Design the seat that holds a stationary wheel axle in a hollow steel beam. The beam is 30 mm wide with 2 mm walls, and has a 24.25 mm hole through both. Measure everything from the beam's midplane.

The axle comes in from the back. Its seat measures 16.028 to 16.046 mm, and its 20 mm shoulder must come to rest 18 mm behind the midplane, with a 0.4 mm fillet in the corner. At the front, the seat must also locate a wheel bearing's inner ring, whose face is 21 mm from the midplane. That ring has a 15 mm bore and is 21.4 mm across; the seal and the turning outer ring beyond it must not be touched.

The worst load is 707 N across the axle, on one wheel, 46 mm from the midplane. The axle must never turn or creep. We build 100 a year, for outdoor use.

Two 2 mm walls are too thin to grip an axle, so a sleeve joins them and spreads the load. With one wheel loaded, the nearer wall takes about 707 × (46 + 14) / 28 = 1,500 N. On 24 × 2 mm of wall that is 32 MPa.

The sleeve is turned from S355 bar, 24 mm outside with 4 mm of wall round the bore. A flange 30 mm across and 3 mm thick stops on the back wall, which sets the depth and puts the axle's shoulder at 18 mm. The front runs out to 21 mm, and its last millimetre tapers to 20 mm, so it meets only the inner ring.

It is welded to both walls. Welding would distort a finished bore, so the boss is turned with a pilot bore and reamed to 16 mm afterwards for the press fit. A 0.6 mm chamfer at the back clears the axle's fillet.

The part in CadQuery (millimetres):

```python
"""Fixed boss. Its flange stops on the beam's back wall; its nose, toward +z, bears on the front wheel's inner ring alone."""

import cadquery as cq

FIXED = dict(
    y=46, hub_w=50,
    shaft_d=16, shoulder_d=20)  # axle's seat and shoulder
BORE_LEAD_IN = 0.6
BEAM_W = 30
BOSS_D, BOSS_FLANGE_D, BOSS_FLANGE_T, BOSS_NOSE_L = 24, 30, 3, 1  # sleeve for the fixed axle, welded to both walls of the beam
back_y, front_y = BEAM_W / 2 + BOSS_FLANGE_T, FIXED["y"] - FIXED["hub_w"] / 2  # the faces of the boss, from the beam's middle

back, front, bore = -back_y, front_y, FIXED["shaft_d"] / 2
boss = (
    cq.Workplane("XZ")
    .polyline([
        (bore + BORE_LEAD_IN, back), (BOSS_FLANGE_D / 2, back), (BOSS_FLANGE_D / 2, -BEAM_W / 2), (BOSS_D / 2, -BEAM_W / 2),
        (BOSS_D / 2, front - BOSS_NOSE_L), (FIXED["shoulder_d"] / 2, front), (bore, front), (bore, back + BORE_LEAD_IN)])
    .close()
    .revolve(360, (0, 0, 0), (0, 1, 0))
)

result = boss
```
